In a 500 kg electric chain hoist, this part closes the central body, holds one bearing of the chain wheel and carries the motor. Depths (mm) run from the body's joint toward the motor; places (back, up) from the wheel's axis.
- Wheel bearing 6005 at 3 to 15, loaded by up to 5.8 kN (4.0 kN is half of what the chain pulls when the clutch slips, the rest comes from the wheel's gear).
- Motor bearing 6003 at 18.5 to 28.5; a 10 mm shaft runs from the motor into the wheel.
- Motor frame: bore 102, face at 13.5, four M5 rods at (±43.1, ±43.1); air gap 0.3.
- Body, 168 wide: M6 threads at (±72, 52) and (±72, -34); 5 mm dowels at (-74.5, 9) and (54, 74.5).
- Hanger: two M8 bolts at (±24, 81), 12 deep.
- Motor cover: on the face at 12, M5 screws at (±74, 71.5) and (±74, -74.5).
- Chain guide, round the wheel and down through the lower edge, enters 3 deep: 78 wide at its foot, in that edge, and at most 69 above. Its screw heads, at (0, -51.5) and (0, -72.5), reach 5.5 deep.
- Motor leads pass through.
- Outdoors; 5,000 a year.

One piece can be both the body's wall and the motor's front shield, with the two bearings back to back. It needs many bosses, ribs and holes, and 5,000 a year pays for a die that forms them, so I die-cast it in A380 and machine mainly fits, faces and threads.

The floor is 4 mm thick. Ribs of 2.5 mm run from the wheel bearing's hub to the hanger and tie-rod bosses, where the loads leave. The hanger bosses keep the full 12 mm: if one bolt takes all of this plate's half of the chain pull, its hole bears 4,000 / (8 x 12) = 42 N/mm².

A 101.96 mm spigot centres the motor frame. It is turned in the same chucking as the motor bearing's seat, because any offset between them comes off the 0.3 mm air gap.

The M6 heads sink 6.5 mm into the outer face, so the cover's flange lies flat over them. A notch in the lower edge admits the chain guide.

The part in FreeCAD (millimetres):

```python
"""Motor plate. Closes the body, and is the motor's front shield.

x is back and y is up from the wheel's axis. z runs along that axis, away from the motor, from the wheel's middle:
the body's joint is at z = -11.5, and a depth d from the joint lies at z = -11.5 - d.
"""

import math
import FreeCAD as App
import Part
from FreeCAD import Vector

BLEND, CORNER = 1.2, 2.7  # die castings: radius at the roots of walls and bosses, and in plan
DIE_STOCK = 0.5
BODY_X, BODY_Y, BODY_TOP, BODY_BOTTOM, BODY_R = 23.5, 84, 84, -85, 8
JOINT_X = -11.5  # between body and motor plate
BAND = 3
LUG_Y, LUG_TOP = 45, 96
WEB = 4
WALL = 3.5
FLOOR_X = BODY_X - WEB
NOTCH_X, PLATE_NOTCH, PLATE_NOTCH_DRAFT = 14.8, 40.1, 5  # the lower wall's opening for the chain guide
RIM_BREAK = 0.3  # of the motor plate's faced rim, which stands proud of the body's recessed sides
HANGER_HOLE = 8.2
DOWEL_D = 5
DOWEL_SLIP = 5.03
HANGER_BOLTS = [(-24, 81), (24, 81)]
COVER_SCREWS = [(y, z) for y in (-74, 74) for z in (-74.5, 71.5)]
BODY_SCREWS = [(y, z) for y in (-72, 72) for z in (-34, 52)]
BODY_SCREW_X = -17  # seat of their sunk heads
BODY_DOWELS = [(-74.5, 9), (54, 74.5)]
BODY_HUB = 56
SMALL_BOSS = 11
RIM_POCKETS = [(side * y, z) for side in (-1, 1) for y, z in ((19.5, 89.5), (28.5, 89.5), (75.5, 78.5), (79, -80))], 4.5  # core out thick places, under covers and hanger
LEAD_HOLE, GROMMET_D, GROMMET_PANEL = (38.5, 9), 10, 1.5  # for the motor's leads
BEARINGS = {"6005": (25, 47, 12), "6003": (17, 35, 10)}
SEAT_PLAY = 0.012  # these are pressed onto their shafts and slide into their seats
LEAD_IN, END_PLAY = 0.5, 0.2  # at the mouth of a seat, and behind the wheel's bearing
GUIDE_X = 14.5
WHEEL_END = GUIDE_X + BEARINGS["6005"][2]
FLOAT = 0.7  # behind the motor's bearing, as its shaft shifts when the brake is set
STATOR_D = 102
FRAME_D = 108
FIN_D = 120
FRAME_X = -BODY_X - 1.5
TIE_R = 61
SPIGOT_D, SPIGOT_H = STATOR_D - 0.04, 3.5
FRONT_BEARING_X = -30
TIE_BOLTS = [(TIE_R * math.cos(math.radians(a)), TIE_R * math.sin(math.radians(a))) for a in (45, 135, 225, 315)]
CLEARANCE, COUNTERBORE = {6: 6.6}, {6: 11}


def slope(degrees):
    return math.tan(math.radians(degrees))


def post(places, d, root, tip, draft=0):
    """Bosses, cores or holes along z, d across at the tip and wider at the root by their draft."""
    height = abs(tip - root)
    wide = d + 2 * height * slope(draft)
    posts = []
    for x, y in places:
        base = Vector(x, y, min(root, tip))
        if draft:
            low, high = (wide / 2, d / 2) if root < tip else (d / 2, wide / 2)
            posts.append(Part.makeCone(low, high, height, base))
        else:
            posts.append(Part.makeCylinder(d / 2, height, base))
    return posts


def rib(start, end, thick, root, tip, draft):
    """A drafted rib between two places, standing along z."""
    start, end = Vector(start[0], start[1], 0), Vector(end[0], end[1], 0)
    along = end - start
    across = Vector(-along.y, along.x, 0).normalize()
    wide = thick + 2 * abs(tip - root) * slope(draft)
    section = [(-wide / 2, root), (wide / 2, root), (thick / 2, tip), (-thick / 2, tip)]
    points = [start + across * u + Vector(0, 0, z) for u, z in section]
    return Part.Face(Part.makePolygon(points + points[:1])).extrude(along)


def outline(corners, z, inset=0.0):
    """A wire at z round square corners (x, y, radius), counterclockwise, moved inwards by the inset."""
    arcs = []
    for before, corner, after in zip(corners[-1:] + corners[:-1], corners, corners[1:] + corners[:1]):
        come = Vector(corner[0] - before[0], corner[1] - before[1], 0).normalize()
        go = Vector(after[0] - corner[0], after[1] - corner[1], 0).normalize()
        turn = come.cross(go).z
        inward = go - come
        at = Vector(corner[0], corner[1], z) + inward * (inset * turn)
        r = corner[2] - inset * turn
        start, middle, end = at - come * r, at + inward * (r * (1 - math.sqrt(0.5))), at + go * r
        if arcs and (arcs[-1][2] - start).Length < 1e-6:  # two quarters make the round end of a boss
            arcs[-1] = (arcs[-1][0], start, end)
        else:
            arcs.append((start, middle, end))
    edges = []
    for arc, following in zip(arcs, arcs[1:] + arcs[:1]):
        edges.append(Part.Arc(*arc).toShape())
        edges.append(Part.LineSegment(arc[2], following[0]).toShape())
    return Part.Wire(edges)


def blend(body, z, radius=BLEND):
    """Rounds the roots of the walls, ribs and bosses that stand on the floor at z."""
    roots = []
    for floor in body.Faces:
        if not isinstance(floor.Surface, Part.Plane) or abs(floor.CenterOfMass.z - z) > 0.001:
            continue
        up = floor.normalAt(0, 0).z
        if abs(up) < 0.999:
            continue
        standing = [edge for face in body.Faces if (face.CenterOfMass.z - z) * up > 0.01 for edge in face.Edges]
        roots += [edge for edge in floor.Edges if any(edge.isSame(other) for other in standing)]
    return body.makeFillet(radius, roots)


def bearing_seat(at, name, mouth, floor):
    d = BEARINGS[name][1] + SEAT_PLAY
    return post([at], d, mouth, floor) + post([at], d, mouth, mouth + math.copysign(LEAD_IN, floor - mouth), 45)


def cored(places, d, mouth, end, draft=3, tip=0.8):
    """Cast holes, d across at the mouth; a blind one has a rounded tip."""
    pins = post(places, d - 2 * abs(end - mouth) * slope(draft), mouth, end, draft)
    if tip:
        pins = [pin.makeFillet(tip, [e for e in pin.Edges if abs(e.CenterOfMass.z - end) < 0.001]) for pin in pins]
    return pins


def turned(*points):
    """Revolves an outline of (diameter, z) about z."""
    section = [Vector(d / 2, 0, z) for d, z in points]
    return Part.Face(Part.makePolygon(section + section[:1])).revolve(Vector(0, 0, 0), Vector(0, 0, 1), 360)


def body_outline(inset=0.0, corner=1.5):
    side, top, lug, crown, bottom = BODY_Y - inset, BODY_TOP - inset, LUG_Y - inset, LUG_TOP - inset, BODY_BOTTOM + inset
    return [
        (-side, bottom, corner), (side, bottom, corner), (side, top, BODY_R - inset), (lug, top, corner),
        (lug, crown, corner), (-lug, crown, corner), (-lug, top, corner), (-side, top, BODY_R - inset),
    ]


def wall_boss(at, d, way, wall):
    """Corners of a boss that runs into the wall which lies that way."""
    (x, y), (i, j), r = at, way, d / 2
    depth = wall - x * i - y * j
    steps = ((1, depth, CORNER), (1, -r, r), (-1, -r, r), (-1, depth, CORNER))
    return [(x + j * s * r + i * t, y - i * s * r + j * t, radius) for s, t, radius in steps]


def room_outline(screw_boss):
    """The room in the motor plate's half of the centre body, at the joint."""
    inset, r = BAND + WALL, SMALL_BOSS / 2
    side, top, lug, crown, bottom = BODY_Y - inset, BODY_TOP - inset, LUG_Y - inset, LUG_TOP - inset, BODY_BOTTOM + WALL
    inner, low, high = COVER_SCREWS[2][0] - r, COVER_SCREWS[2][1] + r, COVER_SCREWS[3][1] - r
    left, right, up = (-1, 0), (1, 0), (0, 1)
    return (
        [(inner, bottom, CORNER), (inner, low, r), (side, low, CORNER)]
        + wall_boss(BODY_SCREWS[2], screw_boss, right, side)
        + wall_boss(BODY_SCREWS[3], screw_boss, right, side)
        + [(side, high, CORNER), (inner, high, r), (inner, top, CORNER)]
        + wall_boss(BODY_DOWELS[1], 2 * DOWEL_D, up, top)
        + [(lug, top, CORNER), (lug, crown, CORNER)]
        + wall_boss(HANGER_BOLTS[1], HANGER_HOLE + 6, up, crown)
        + wall_boss(HANGER_BOLTS[0], HANGER_HOLE + 6, up, crown)
        + [(-lug, crown, CORNER), (-lug, top, CORNER)]
        + [(-inner, top, CORNER), (-inner, high, r), (-side, high, CORNER)]
        + wall_boss(BODY_SCREWS[1], screw_boss, left, side)
        + wall_boss(BODY_DOWELS[0], 2 * DOWEL_D, left, side)
        + wall_boss(BODY_SCREWS[0], screw_boss, left, side)
        + [(-side, low, CORNER), (-inner, low, r), (-inner, bottom, CORNER)]
    )


def guide_notch(half, joint, end, draft):
    """Opens the plate's lower wall for the chain guide."""
    narrow, y = half - abs(end - joint) * slope(draft), BODY_BOTTOM - 2.5 * WALL
    points = [Vector(-half, y, joint), Vector(half, y, joint), Vector(narrow, y, end), Vector(-narrow, y, end)]
    return Part.Face(Part.makePolygon(points + points[:1])).extrude(Vector(0, 5 * WALL, 0))


def motor_plate_casting():
    joint, hub, pad = JOINT_X + DIE_STOCK, -GUIDE_X + DIE_STOCK, FRAME_X - DIE_STOCK
    main, (_, front, width) = BEARINGS["6005"][1], BEARINGS["6003"]
    plate = Part.makeLoft([outline(body_outline(0.3), -BODY_X), outline(body_outline(), joint)], True, True)
    room = room_outline(15)
    room_draft = (joint + FLOOR_X) * slope(3.5)
    plate = plate.cut(Part.makeLoft([outline(room, joint), outline(room, -FLOOR_X, room_draft)], True, True))
    plate = plate.cut(guide_notch(PLATE_NOTCH, joint, -NOTCH_X, PLATE_NOTCH_DRAFT))
    # bosses and ribs inside
    inside = post(TIE_BOLTS, SMALL_BOSS, -FLOOR_X, joint, 3)
    inside += post([(0, 0)], BODY_HUB, -FLOOR_X, hub, 3)
    for at in HANGER_BOLTS + TIE_BOLTS:
        inside.append(rib((0, 0), at, 2.5, -FLOOR_X, -GUIDE_X - 0.5, 5))
    plate = plate.fuse(inside).removeSplitter()
    plate = blend(plate, -FLOOR_X)
    # seat and spigot for the motor's frame, and the hub of its front bearing
    outside = [turned((FRAME_D + 1.4, -BODY_X), (FRAME_D + 1, pad), (SPIGOT_D + 1.3, pad), (SPIGOT_D + 0.9, FRAME_X - SPIGOT_H), (SPIGOT_D - 5, FRAME_X - SPIGOT_H), (SPIGOT_D - 6, -BODY_X))]
    outside += post([(0, 0)], main + 7, -BODY_X, FRONT_BEARING_X, 3)
    outside += post([(0, 0)], front + 8, FRONT_BEARING_X, FRONT_BEARING_X - width, 3)
    plate = plate.fuse(outside).removeSplitter()
    plate = blend(plate, -BODY_X)
    plate = blend(plate, FRONT_BEARING_X)
    # cores
    plate = plate.cut(cored([(0, 0)], main - 5, hub, -WHEEL_END - 1))
    plate = plate.cut(cored([(0, 0)], front - 5, FRONT_BEARING_X - DIE_STOCK, -WHEEL_END - 1, 6, 0))
    plate = plate.cut(cored([LEAD_HOLE], GROMMET_D + 6, -FLOOR_X, -BODY_X + GROMMET_PANEL, 8))
    return plate.cut(cored(*RIM_POCKETS, -BODY_X, JOINT_X - WALL, 3.5))


def joint_stock():
    """What facing the joint takes off the motor plate, with a chamfer all round."""
    low = JOINT_X - 2 * RIM_BREAK
    stock = Part.makeBox(4 * BODY_Y, 4 * BODY_Y, 2, Vector(-2 * BODY_Y, -2 * BODY_Y, low))
    kept = Part.makeLoft([outline(body_outline(), low, -RIM_BREAK), outline(body_outline(), JOINT_X, RIM_BREAK)], True, True)
    return stock.cut(kept)


plate = motor_plate_casting().cut(joint_stock())
plate = plate.cut(post([(0, 0)], BODY_HUB + 1, -GUIDE_X, -GUIDE_X + 1))
plate = plate.cut(turned((SPIGOT_D, FRAME_X), (FIN_D, FRAME_X), (FIN_D, FRAME_X - SPIGOT_H), (SPIGOT_D, FRAME_X - SPIGOT_H)))
for seat in bearing_seat((0, 0), "6005", -GUIDE_X, -WHEEL_END - END_PLAY):
    plate = plate.cut(seat)
for seat in bearing_seat((0, 0), "6003", FRONT_BEARING_X - BEARINGS["6003"][2], FRONT_BEARING_X + FLOAT):
    plate = plate.cut(seat)
plate = plate.cut(post(HANGER_BOLTS, HANGER_HOLE, -BODY_X, JOINT_X))
plate = plate.cut(post(BODY_SCREWS, CLEARANCE[6], -BODY_X, JOINT_X))
plate = plate.cut(post(BODY_SCREWS, COUNTERBORE[6], -BODY_X, BODY_SCREW_X))
plate = plate.cut(post(BODY_DOWELS, DOWEL_SLIP, -BODY_X, JOINT_X))
plate = plate.cut(post(COVER_SCREWS + TIE_BOLTS, 5, -BODY_X, JOINT_X))
plate = plate.cut(post([LEAD_HOLE], GROMMET_D, -BODY_X, -FLOOR_X))

result = plate
Part.show(result)
```
